On each of two gearbox shafts, a ring closes the stack of gears and passes on the clamp load of an end bolt, 25 kN. Take its face toward the gears as zero. At 3 mm stands the inner ring of a taper bearing, whose end face reaches 35 mm diameter; its rollers lie just behind, further out. At zero, one shaft has a needle race of 35 × 40 mm, and round it a free gear of 45 mm bore and 96 mm outside diameter, whose flat side faces the ring. In gear, it turns with the shaft and presses on the ring with up to 2.1 kN; out of gear, it rubs on the ring almost unloaded, except while it is being engaged: the synchroniser then presses it on the ring with several hundred newtons as it slips. The other shaft has a splined wheel at zero. The shaft is 25 mm in diameter through the ring. Oil reaches 120 °C. Two per gearbox make 400,000 a year.

The clamp load enters inside 35 mm diameter and, on one shaft, leaves just outside it, through the race. The ring is therefore a full 3 mm thick out to 37 mm. Shear where the load crosses over is 25,000/(π × 35.3 × 3) = 75 MPa.

Beyond 37 mm the ring thins to 2 mm, which leaves 1 mm of air in front of the rollers. This flange runs out to 52 mm to give the gear a thrust face about 3 mm wide round its bore. Spread evenly, 2.1 kN bends the flange's root to about 160 MPa. But the thrust comes from the teeth on one side and tips the gear, so the root can see twice that there, about 320 MPa, at every turn of the shaft. The powder steel must be a dense grade that bears this in fatigue.

The 25.1 mm bore slides over the shaft and is relieved at the gear side. With one bore and one step, the shape presses straight from powder. It is sintered steel, hardened because the gear rubs on it, then ground. One ring serves both shafts.

CAD program (FreeCAD, mm):

```python
"""End ring."""

import FreeCAD as App
import Part
from FreeCAD import Vector

TRAVEL = 8
HUB_WEB = 4
SLEEVE_HALF = 9.5
FACE = 13
GEAR_FACE = SLEEVE_HALF + TRAVEL
UNIT = GEAR_FACE + FACE
GEAR_HUB_R = 26
WASHER = 2
END_RING = 3
NEEDLES = (35, 45, UNIT - HUB_WEB)
JOURNAL_R = 12.5
LAND_R = NEEDLES[0] / 2
EDGE = 0.6


def stepped(*steps):
    """The outline of (r, from z, to z) steps."""
    return [(r, z) for r, *span in steps for z in span]


END_RING_SECTION = [
    *stepped((JOURNAL_R + 0.05, END_RING, EDGE)),
    (JOURNAL_R + 0.3, EDGE),
    (JOURNAL_R + 0.3 + EDGE, 0),
    *stepped((GEAR_HUB_R, 0, WASHER), (LAND_R + 1, WASHER, END_RING)),
]  # its step backs the needle race

points = [Vector(r, 0, z) for r, z in END_RING_SECTION]
section = Part.Face(Part.makePolygon(points + points[:1]))
result = section.revolve(Vector(0, 0, 0), Vector(0, 0, 1), 360)
Part.show(result)
```
